- Fixed rod on the axis of a telescoping tapping holder. It carries the return spring, sets the home position and ends the outward stroke.
- Datum: the stop washer's underside at home; plus towards the machine.
- Anchorage: M6 thread in the body, about 9 mm deep and open at its far end, behind a flat floor at +26.
- Stop washer: bore 8.2, 2 thick; must rest solidly at 0 under 111 N and be free to rise 5.
- Moving spindle: web from −3 to 0 with a 10.5 hole, closing an 18 mm chamber. It travels 18 away from the machine and must then stop dead, with 2,000 N.
- Return spring: 17 outside, 13.8 inside, between −3 and −48; 40 to 70 N.
- A plug in the spindle comes up to −50.5.
- Fitted and tightened from the plug's end, through the chamber. Greased. 3,000 a year.

One turned part can do all three jobs by its steps. From the plug's end they are:

- a 17 × 2 mm head that seats the spring and ends at −50, 0.5 mm short of the plug at full push;
- a 13 mm guide inside the coils, ending at −21, where the 3 mm web arrives after 18 mm;
- a 10 mm shank through the web;
- an 8 mm pin for the washer, whose shoulder at 0 is home;
- a 4.6 mm neck and the M6 thread.

The neck governs. The stop puts 2,000 N / 16.6 mm² = 120 MPa on it. Tightening to 7 N m adds roughly 5.8 kN, or 350 MPa. The total of about 470 MPa calls for tempered 42CrMo4, not mild steel.

The head has a 5 mm hexagon socket, so that a long key can reach it down the chamber. Its round pilot hole goes deeper than the hexagon, to give the broach's chips somewhere to go. Thread lock holds the post.

CAD program (CadQuery, mm):

```python
"""Spring post."""

from math import cos, radians, tan
import cadquery as cq

TENSION, COMPRESSION = 18, 5  # strokes from home
SPARE = 0.5  # room left where a stroke must not end
EDGE = 0.3
BORE_FLOOR = -10
POCKET_FLOOR = 9
SOCKET_L = 40
WEB_T = 3
STOP_L = 6
LIP_TOP = 6.5
HEAD_D, HEAD_L, GUIDE_D = 17, 2, 13  # the post's head seats the return spring, its guide ends the tension stroke
SHANK_D, POST_D = 10, 8  # the post in the spindle's web, and in the stop washer
POST_M = 6
POST_THREAD_L = 9
POST_NECK_D = 4.6
POST_NECK_L = 2
HEX_AF, HEX_L, HEX_PILOT_D, HEX_PILOT_L = 5, 3, 5.1, 3.8  # key socket and its pilot hole
WASHER_T = 2
GAUGE_Z = 125
NOSE_Z = LIP_TOP  # height of the spindle's outer end above the holder's
HOME_Z = GAUGE_Z + BORE_FLOOR - COMPRESSION - WASHER_T  # underside of the stop washer
STOP_Z = NOSE_Z + SOCKET_L
PUSH_Z, PULL_Z = HOME_Z + WASHER_T, STOP_Z + STOP_L + COMPRESSION + SPARE + HEAD_L
PUSH_L, PULL_L = GAUGE_Z + POCKET_FLOOR - PUSH_Z, HOME_Z - WEB_T - PULL_Z
POST_L, SHANK_L, POST_END = WASHER_T + PUSH_L, WEB_T + TENSION, -WEB_T - PULL_L - HEAD_L


def drilled_hole(d, length):
    """A blind hole, upward from z = 0, that ends in the point of a 140 degree drill."""
    return (
        cq.Workplane("XZ")
        .polyline([(0, 0), (d / 2, 0), (d / 2, length), (0, length + d / 2 * tan(radians(20)))])
        .close()
        .revolve(360, (0, 0, 0), (0, 1, 0))
    )


def key_socket():
    """The room of a hexagon socket and its pilot hole, upward from z = 0."""
    pilot = drilled_hole(HEX_PILOT_D, HEX_PILOT_L)
    return cq.Workplane("XY").polygon(6, HEX_AF / cos(radians(30))).extrude(HEX_L).union(pilot)


socket = key_socket()
tip = POST_L + POST_THREAD_L
thread_chamfer = (POST_M - POST_NECK_D) / 2
post = (
    cq.Workplane("XZ")
    .moveTo(0, POST_END)
    .lineTo(HEAD_D / 2 - EDGE, POST_END)
    .lineTo(HEAD_D / 2, POST_END + EDGE)
    .lineTo(HEAD_D / 2, POST_END + HEAD_L)
    .lineTo(GUIDE_D / 2 + EDGE, POST_END + HEAD_L)
    .tangentArcPoint((-EDGE, EDGE), relative=True)
    .lineTo(GUIDE_D / 2, -SHANK_L - EDGE)
    .lineTo(GUIDE_D / 2 - EDGE, -SHANK_L)
    .lineTo(SHANK_D / 2, -SHANK_L)
    .lineTo(SHANK_D / 2, 0)
    .lineTo(POST_D / 2, 0)
    .lineTo(POST_D / 2, POST_L)
    .lineTo(POST_NECK_D / 2, POST_L)
    .lineTo(POST_NECK_D / 2, POST_L + POST_NECK_L)
    .lineTo(POST_M / 2, POST_L + POST_NECK_L)
    .lineTo(POST_M / 2, tip - thread_chamfer)
    .lineTo(POST_M / 2 - thread_chamfer, tip)
    .lineTo(0, tip)
    .close()
    .revolve(360, (0, 0, 0), (0, 1, 0))
    .cut(socket.translate((0, 0, POST_END)))
)

result = post
```
